- Joins an upright column to a travelling carriage and guides the lower end of the column's lead screw.
- Datum: the screw's axis on the carriage's top; x along the travel, y to the rear.
- Carriage: M8 threads at x ±88, y ±64. Two 6 mm dowels stand 8 mm proud at x -88 and x 70, y 0.
- Column: 85 x 130 mm aluminium profile with M6 threads at (35, ±55) and (-12, ±57). Two 4 mm pins stand 6 mm proud at (36.5, ±45).
- A stop block on top, M4 threads at (-32, ±25).
- Screw end: a 10 x 26 x 8 mm ball bearing, radial load only.
- Room: x -102 to 105, y ±100.
- Load: someone leans with 200 N, 740 mm up.
- 30 a year.

Column, bearing and carriage must share one axis, so the foot is a plate milled from 6061, with pin holes, bearing seat and dowel hole cut in one set-up.

Leaning gives 200 x 0.74 = 148 N m. The M8 screws are 128 mm apart across the plate, so each of a pair carries 148 / (2 x 0.128) = 580 N. That is light for M8.

The plate is 200 x 160 x 20 mm. Its thickness lets the M8 heads sink 9 mm from above and the column's M6 heads 9 mm from below, so it sits flat. The bearing is pressed into a 25.99 mm seat, 9 mm deep, with a relief under its inner ring.

One dowel and one pin locate in round holes. The others enter slots and only set the angle, so small pitch errors don't jam the joint. The round dowel hole is reamed to 6.02 mm, the width of the dowel slot: at 6 mm, the dowel's own size, it would leave no play and could grip the dowel.

CAD program (FreeCAD, mm):

```python
"""Column foot."""

import FreeCAD as App
import Part
from FreeCAD import Vector

CLEAR = {3: 3.4, 4: 4.5, 5: 5.5, 6: 6.6, 8: 9}
SPOT = {3: 6, 4: 8, 5: 10, 6: 11, 8: 15}
LEAD_IN = 0.5
PIN_SLIP = 4.02
DOWEL_SLIP = 6.02  # the foot slides onto the carriage's 6 mm dowels
PIN_ROOM = 6.5
PIN_SLOT = 2
COLUMN_D = 85
COVER_T = 3
COLUMN_PORTS = [(x, s * y) for x, y in ((35, 55), (-12, 57)) for s in (-1, 1)]
COLUMN_PINS = [(36.5, -45), (36.5, 45)]
COVER_BLOCK, COVER_BLOCK_SPAN = (15, 103, 25), 50  # the stop block on top
COVER_BLOCK_X = -COLUMN_D / 2 + COVER_T + COVER_BLOCK[0] / 2
FOOT_PLATE, FOOT_PLATE_HOLES, DOWELS, DOWEL_SLOT = (200, 160, 20), (176, 128), [(-88, 0), (70, 0)], 9
FOOT_BEARING = (10, 26, 8)
FOOT_RELIEF = 20
FOOT_SEAT = 9
FOOT_BEARING_SEAT = FOOT_BEARING[1] - 0.01
UP = Vector(0, 0, 1)
DOWN = Vector(0, 0, -1)
RIGHT = Vector(1, 0, 0)


def grid(dx, dy):
    return [(i * dx / 2, j * dy / 2) for i in (-1, 1) for j in (-1, 1)]


def level(points, z):
    return [Vector(u, v, z) for u, v in points]


def drilled(way, points, d, depth):
    return [Part.makeCylinder(d / 2, depth, p, way * -1) for p in points]


def counterbored(way, points, size, depth, sink):
    return drilled(way, points, CLEAR[size], depth) + drilled(way, points, SPOT[size], sink)


def coned(way, points, d, mouth):
    return [Part.makeCone(mouth / 2, d / 2, (mouth - d) / 2, p, way * -1) for p in points]


def bored(way, points, d, depth):
    """A seat with its lead-in."""
    return drilled(way, points, d, depth) + coned(way, points, d, d + 2 * LEAD_IN)


def reamed(way, points, d, depth):
    """A blind pin hole with its lead-in; the drill goes deeper than the reamer."""
    return bored(way, points, d, depth) + drilled(way, points, round(d - 0.2, 1), depth + 2.5)


def slotted(way, point, along, travel, d, depth):
    """A slot with its end centres the travel apart."""
    along = Vector(along).normalize()
    side = way.cross(along) * (d / 2)
    tip = along * (d / 2)
    a = point - along * (travel / 2)
    b = point + along * (travel / 2)
    wire = Part.Wire([
        Part.LineSegment(a - side, b - side).toShape(),
        Part.Arc(b - side, b + tip, b + side).toShape(),
        Part.LineSegment(b + side, a + side).toShape(),
        Part.Arc(a + side, a - tip, a - side).toShape(),
    ])
    return [Part.Face(wire).extrude(way * -depth)]


def pin_holes(way, points, depth=PIN_ROOM):
    """The first pin locates in a round hole; the second only clocks, in a slot."""
    return (reamed(way, points[:1], PIN_SLIP, depth)
            + slotted(way, points[1], points[1] - points[0], PIN_SLOT, PIN_SLIP, depth))


COVER_BLOCK_SCREWS = [(COVER_BLOCK_X, s * COVER_BLOCK_SPAN / 2) for s in (-1, 1)]

length, width, thick = FOOT_PLATE
foot = Part.makeBox(length, width, thick, Vector(-length / 2, -width / 2, 0))
foot = foot.makeFillet(2, [e for e in foot.Edges if e.BoundBox.ZLength > thick / 2])

cuts = []
# this dowel only clocks the column
cuts += slotted(DOWN, Vector(*DOWELS[1], 0), RIGHT, 2, DOWEL_SLIP, DOWEL_SLOT)
cuts += counterbored(UP, level(grid(*FOOT_PLATE_HOLES), thick), 8, thick, 9)
cuts += pin_holes(UP, level(COLUMN_PINS, thick))
cuts += bored(UP, [Vector(0, 0, thick)], FOOT_BEARING_SEAT, FOOT_SEAT)
cuts += drilled(UP, [Vector(0, 0, thick)], FOOT_RELIEF, FOOT_SEAT + 1)
cuts += drilled(UP, level(DOWELS[:1], thick), DOWEL_SLIP, thick)
cuts += coned(DOWN, level(DOWELS[:1], 0), DOWEL_SLIP, DOWEL_SLIP + 2 * LEAD_IN)
cuts += counterbored(DOWN, level(COLUMN_PORTS, 0), 6, thick, 9)
cuts += counterbored(DOWN, level(COVER_BLOCK_SCREWS, 0), 4, thick, 8)
for tool in cuts:
    foot = foot.cut(tool)

result = foot.removeSplitter()
Part.show(result)
```
